Upright inside the hollow duct wall of a delivery drone, at each steering vane. Radii are from the duct's axis, heights from the ground, y sideways from the post's centre.

- Duct liner: inner radius 233, 0.8 thick, up to z 247.8. Above it a 1.5 mm skin continues the bore, leaning out 0.02 per mm.
- A strut fitting inside the duct is held by four M3 screws at y ±19, z 274 and 299. Its lower edge needs a seat at z 245, and its flange reaches in to radius 228.
- That joint carries 110 N downward and 9 N m.
- Vane shaft bush, 8 mm outside, at z 78.
- Two stiffening rings, 2 thick, outer radius 246, at z 149 and 223.
- Outer band, inner radius 273.2, from z 235.
- Drum floor, inner face at z 21, held by an M3 screw from below at radius 241.
- Drum wall, behind the post: inner radius 271.3 at z 95 and 274.5 at z 243; lower down it draws in, and rounds into the floor at about radius 245.
- Leads pass at z 285 (plug 9 x 21) and z 260 (13 mm grommet).
- Outdoor use; 160 a year.

So many interfaces on one upright suit sintered PA12, which needs no tool at 160 a year. It is printed lying on its side.

The body is a channel 18 mm wide with 1.1 mm walls, its web against the liner. Two 5 mm tapered pegs fit holes in the liner and fix the height before bonding. Slots 2.3 mm high with flared mouths take the stiffening rings.

At the top the web widens to 48 mm for four heat-set inserts. A tongue 10 x 5 mm reaches into the duct and carries the fitting at z 245. With 110 N at most 6 mm from its root, it sees 660 / 41.7 = 16 MPa, which nylon takes easily.

The bush's seat is thickened and reamed, because the vane's alignment depends on it. A short face at radius 272.9 gives the band something to bond to. Long windows in the side walls save weight, and the top one lets leads turn into the hollow wall.

The part in build123d (millimetres):

```python
"""Vane post."""

from build123d import *

CUT, KEEP = Mode.SUBTRACT, Mode.INTERSECT
BASE = (Align.CENTER, Align.CENTER, Align.MIN)
X = Vector(1, 0, 0)
UP = Vector(0, 0, 1)
SIDES = (-1, 1)
BOND = 0.15  # glue line
INSERT = {3: 5, 4: 8}  # length of heat-set inserts
RING_WALL = 1.5
THROAT_Z = 248
THROAT_SLOPE = 0.02
BORE_R = 233
LINER_T = 0.8
DRUM_R, DRUM_WALL, DRUM_Z, DRUM_SEAM = 275.5, 1, 20, 243
DRUM_KNEE, DRUM_KNEE_R, DRUM_HEEL, DRUM_HEEL_R = (273, 95), 400, 263, 20
DRUM_SCREW_R = 241
BAND_Z = (235, 326)
HOOP_R, HOOP_T = (233.9, 246), 2  # stiffening rings
POST_W, POST_WALL, POST_R, POST_WINDOW_R, POST_WINDOW_W = 18, 1.1, 272.9, 256, 20
PEG_D, PEG_Z = 5, (45, 200)  # pegs that place each post in the liner
SEAT_W = 10
SEAT_H = 5
SEAT_NOTCH = 3
UPPER_SEAT_R = 225
STRUT_Z, STAY_Z, VANE_Z = 285, 87, 78
FITTING_Z = (-43, 30)
PLUG_WAY = (11, 23, 4)
STRUT_SCREWS = [(s * 19, z) for s in SIDES for z in (-11, 14)]
STRUT_INSERT_R = 235.2
LOOM_DOWN = -25
LOOM_HOLE = 13
HUB_FLOOR = 4
SOCKET_DROP = 18
UPPER_HUB_Z, LOWER_HUB_Z = STRUT_Z - SOCKET_DROP, STAY_Z + SOCKET_DROP  # levels of the two motor hubs, which set those of the stiffening rings
MOTOR_H = 34
ROTOR_BOSS_H = 12
ROTOR_RISE = HUB_FLOOR + MOTOR_H + ROTOR_BOSS_H / 2
UPPER_Z, LOWER_Z = UPPER_HUB_Z - ROTOR_RISE, LOWER_HUB_Z + ROTOR_RISE
GUARD_Z = STRUT_Z + FITTING_Z[0] + SEAT_NOTCH
SHAFT_SPAN = (47.5, 244)
BUSH_D = 8


def block(x, y, z, mode=Mode.ADD):
    """A box between three pairs of limits."""
    with Locations(tuple(sum(pair) / 2 for pair in (x, y, z))):
        Box(*(abs(b - a) for a, b in (x, y, z)), mode=mode)


def across(width):
    return -width / 2, width / 2


def bosses(points, way, d, length, mode=Mode.ADD):
    """Cylinders that start at the points and run along way."""
    with Locations(*[Plane(p, z_dir=way).location for p in points]):
        Cylinder(d / 2, length, align=BASE, mode=mode)


def bores(points, way, d, depth):
    bosses(points, way, d, depth, CUT)


def insert_holes(points, way, size):
    bores(points, way, size + 1, INSERT[size] + 2.5)


def half_section(*points):
    """A closed outline of (radius, height) to revolve about Z."""
    with BuildSketch(Plane.XZ) as section:
        Polygon(*points, align=None)
    return section.sketch


def throat(z):
    return BORE_R + THROAT_SLOPE * (z - THROAT_Z)


UPPER_SEAT_Z = GUARD_Z - SEAT_H / 2


def radial_window(angle, start, z, size, depth):
    """Cuts an upright rounded opening outward from the radius start."""
    with BuildSketch(Plane.YZ.rotated((0, 0, angle)).offset(start)) as opening:
        with Locations((0, z)):
            RectangleRounded(*size)
    extrude(opening.sketch, depth, mode=CUT)


def drum_body(inset, top):
    """The solid inside the drum's skin, up to the height top."""
    knee = (DRUM_KNEE[0] - inset, DRUM_KNEE[1])
    rim = knee[0] + (DRUM_R - DRUM_KNEE[0]) * (top - knee[1]) / (DRUM_SEAM - knee[1])
    with BuildPart() as body:
        with BuildSketch(Plane.XZ) as section:
            Polygon((0, DRUM_Z + inset), (DRUM_HEEL - 0.88 * inset, DRUM_Z + inset), knee, (rim, top), (0, top), align=None)
            fillet(section.vertices().sort_by_distance((*knee, 0))[0], DRUM_KNEE_R)
            fillet(section.vertices().sort_by_distance((DRUM_HEEL, DRUM_Z, 0))[0], DRUM_HEEL_R - inset)
        revolve(axis=Axis.Z)
    return body.part


def post(top, pad, screws, insert_r, windows):
    """A channel that stands in the duct wall on +x, pegged into the liner; its slots place the stiffening rings. pad is (width, heights) behind a fitting."""
    foot, back = DRUM_Z + DRUM_WALL, BORE_R + LINER_T + 0.05
    with BuildPart() as p:
        block((BORE_R - 3, POST_R), across(POST_W), (foot + 0.6, top))
        block((back + POST_WALL, POST_R), across(POST_W - 2 * POST_WALL), (foot, top), CUT)
        block((POST_R - POST_WALL, POST_R), across(POST_W), (BAND_Z[0] - 12, BAND_Z[0] + 22))
        block((BORE_R, throat(top) + RING_WALL + POST_WALL), across(POST_W), (THROAT_Z - 3, top))
        block((BORE_R - 3, insert_r + 2), across(pad[0]), pad[1])
        bosses([(insert_r - 2, y, z) for y, z in screws], X, 9, 11)
        add(drum_body(DRUM_WALL + 0.5, 400), mode=KEEP)
        block((BORE_R, DRUM_SCREW_R + 4), across(POST_W), (foot, foot + 10))
        revolve(half_section((0, 0), (back, 0), (back, THROAT_Z - 0.3), (throat(THROAT_Z) + RING_WALL + 0.05, THROAT_Z - 0.3),
                             (throat(320) + RING_WALL + 0.05, 320), (0, 320)), Axis.Z, mode=CUT)
        slot = HOOP_T / 2 + BOND
        for z in (LOWER_Z, UPPER_Z):
            edge = ((BORE_R, slot + 1.6), (BORE_R + 1.6, slot), (HOOP_R[1] + BOND, slot))
            revolve(half_section(*[(r, z + up) for r, up in edge], *[(r, z - up) for r, up in edge[::-1]]), Axis.Z, mode=CUT)
        with Locations(*[Plane((back + 0.3, 0, z), z_dir=-X).location for z in PEG_Z]):
            Cone(PEG_D / 2, PEG_D / 2 - 0.2, LINER_T + 0.3, align=BASE)
        with Locations((0, 0, UPPER_SEAT_Z)):
            block((UPPER_SEAT_R, back + 1), across(SEAT_W), across(SEAT_H))
            block((back + 0.5, back + 5), across(POST_W), across(SEAT_H))
        with BuildSketch(Plane.XZ):
            for low, high in windows:
                with Locations((POST_WINDOW_R, (low + high) / 2)):
                    SlotOverall(high - low, POST_WINDOW_W, rotation=90)
        extrude(amount=POST_W, both=True, mode=CUT)
        insert_holes([(insert_r, y, z) for y, z in screws], X, 3)
        bores([(insert_r, y, z) for y, z in screws], -X, 4, 4)
        insert_holes([(DRUM_SCREW_R, 0, foot)], UP, 3)
    return p.part


screws = [(y, STRUT_Z + z) for y, z in STRUT_SCREWS]
with BuildPart() as p:
    add(post(304, (48, (252, 304)), screws, STRUT_INSERT_R, ((90, 142), (156, 216), (250, 300))))
    block((BORE_R + LINER_T + 0.3, SHAFT_SPAN[1]), across(POST_W), (VANE_Z - 7, VANE_Z + 7))
    bores([(BORE_R, 0, VANE_Z)], X, BUSH_D, 15)
    radial_window(0, BORE_R, STRUT_Z, PLUG_WAY, 8)
    bores([(BORE_R, 0, STRUT_Z + LOOM_DOWN)], X, LOOM_HOLE, 8)

result = p.part
```
